This piece fixes a carriage to a running loop of 06B roller chain without opening the chain.

Interfaces, from the chain's centre line on the carriage plate's face:
- The chain lies on the plate. Its link plates are 8.2 mm high, and its riveted pins are 13.5 mm long overall.
- The plate has M6 threads 14 mm either side.
- The chain runs on to sprockets above and below and must stay straight.

Duty: it may not slip at the motor's peak pull of 200 N, in either direction. The carriage's height is set by shifting it along the chain, so it has to be possible to loosen and reset the hold.

Dry indoor air with some chain oil. The maker needs 1200 a year.

The load is only 200 N, but it must be held by grip alone, wherever the links happen to lie. So this is a grooved block that presses on the edges of the link plates.

I saw it from bright steel flat: 42 × 20 × 12 mm, then mill one groove and drill two 6.6 mm holes. The groove is 14 mm wide, which clears the pins by 0.25 mm on each side. It is 7.7 mm deep under a chain 8.2 mm high, so the block stands 0.5 mm off the plate and the screws squeeze the chain, not the plate.

With a friction of 0.15 on two faces, 200 N needs 670 N of clamping. The 4.3 mm left above the groove then sees about 50 MPa. Even half the usual torque of an M6 screw would bend it, so both are set to 1.2 N m. That gives about 1000 N each, three times the need in all, at some 160 MPa where mild steel yields at 235 MPa. Zinc plating keeps it from rusting.

CAD program (build123d, mm):

```python
"""Chain clamp. Stands clear of the carriage plate, z = 0, so that its screws squeeze the chain's link plates; the groove clears the riveted pins."""

from build123d import *

CHAIN_PINS = 13.5
CHAIN_H = 8.2
CARRIAGE_SCREWS = (28, 36)
CHAIN_CLAMP, CLAMP_GAP, CLAMP_GROOVE = (42, 20, 12), 0.5, CHAIN_PINS + 0.5
CLEAR = {3: 3.4, 4: 4.5, 5: 5.5, 6: 6.6, 8: 9, 10: 11, 12: 13.5}
ON = (Align.CENTER, Align.CENTER, Align.MIN)
CUT = Mode.SUBTRACT

with BuildPart() as clamp:
    with Locations((0, 0, CLAMP_GAP)):
        Box(*CHAIN_CLAMP, align=ON)
    Box(CLAMP_GROOVE, CHAIN_CLAMP[1], CHAIN_H, align=ON, mode=CUT)
    with GridLocations(CARRIAGE_SCREWS[0], 0, 2, 1):
        Hole(CLEAR[6] / 2)

result = clamp.part
```
